- A vertical lift screw in a benchtop robot turns in two of these, one at each end, the upper one upside down.
- Datum: the screw's axis, at the face turned towards the lift (the inner face).
- Spine: a flat plate 27 mm behind the axis, with M4 clearance holes 8 mm to each side and 5 mm outward of the inner face.
- Ball bearing: 16 mm outside, 5 mm wide, entering from the inner face. The lower one takes the thrust; the upper one must stay free along the screw.
- A 7 mm spacer ring turns on the screw outside the lower bearing, and a pulley 10.9 mm outward of the inner face.
- Cover strip: two tabs on the inner face, with M3 threads 17.5 mm to each side and 9 mm in front.
- Rubber stop: 10 mm across, with a 10 mm long M4 stud, 15 mm to one side and 9 mm behind.
- Thrust: up to an estimated 80 N when the lift stalls.
- Indoors, 5 to 40 °C, stray splashes.
- Quantity: 800 a year.

One block serves both ends, because everything that differs between them is left to the screws fitted. It is milled from 6061 aluminium, 44 x 40 x 10 mm. The 10 mm takes the stop's whole stud and leaves 0.9 mm to the pulley.

The bearing seat is 16.01 mm across, a sliding fit, and 4.9 mm deep. The lower bearing so stands 0.1 mm proud, and the heads of two M4 screws, 11 mm from the axis, clamp its outer ring. The upper housing goes without these screws, and its bearing can slide. Below the seat a 13 mm bore leaves a 1.5 mm ledge under the outer ring and clears the spacer.

The thrust acts 27 mm in front of the spine: 80 x 27 = 2160 N mm. Prying over the 5 mm from screw to edge, that puts 432 N on the two M4 screws, or 216 N each. Their threads are 12 mm deep. The strip's screws pass through 3.4 mm holes from the outer side.

The model, in build123d:

```python
"""Bearing housing, drawn as the lower one: the inner face is up at z = 0, the screw's axis stands at x = 0, y = 205, and the spine lies towards +y."""

from build123d import *

SPINE_Y = (232, 242)
SCREW_Y = 205
HOUSING_T = 10
HOUSING_W = 44
HOUSING_Y = 192
BEARING_W = 5
BEARING_SEAT = 16.01
BEARING_LIP = 13
BEARING_PROUD = (0.1, 0.6)  # the lower bearing is clamped in its seat, the upper one floats
PITCH = {2: 0.4, 3: 0.5, 4: 0.7, 5: 0.8}
CLEAR = {2: 2.4, 3: 3.4, 4: 4.5}
AFT = (0, 1, 0)
BOTH, CUT = (-1, 1), Mode.SUBTRACT
BELOW = (Align.CENTER, Align.CENTER, Align.MAX)


def facing(way, *points):
    """Places at the points, each with its z along the way."""
    return [Plane(point, z_dir=way).location for point in points]


def about(middle, size):
    return middle - size / 2, middle + size / 2


HOUSING_HOLES = facing(AFT, *[(side * 8, SPINE_Y[0], -HOUSING_T / 2) for side in BOTH])
TAB_HOLES = [Pos(side * 17.5, 196, 0) for side in BOTH]
KEEPER_HOLES = [Pos(side * 11, SCREW_Y, 0) for side in BOTH]
Z_BUFFER = Pos(15, 214, 0)


def block(x, y, z, mode=Mode.ADD):
    with Locations((min(x), min(y), min(z))):
        Box(*(abs(b - a) for a, b in (x, y, z)), align=Align.MIN, mode=mode)


def drilled(places, d, depth):
    with Locations(*places):
        Cylinder(d / 2, depth, align=BELOW, mode=CUT)


def tapped(places, d, depth):
    """Blind threads, with the tap drill three pitches deeper."""
    drilled(places, d, depth)
    drilled(places, d - PITCH[d], depth + 3 * PITCH[d])


with BuildPart() as housing:
    block(about(0, HOUSING_W), (HOUSING_Y, SPINE_Y[0]), (-HOUSING_T, 0))
    drilled([Pos(0, SCREW_Y)], BEARING_SEAT, BEARING_W - BEARING_PROUD[0])  # G6 sliding seat of a 625 bearing
    drilled([Pos(0, SCREW_Y)], BEARING_LIP, HOUSING_T)
    drilled(TAB_HOLES, CLEAR[3], HOUSING_T)
    drilled([Z_BUFFER, *KEEPER_HOLES], 4, HOUSING_T)
    tapped(HOUSING_HOLES, 4, 12)

result = housing.part
```
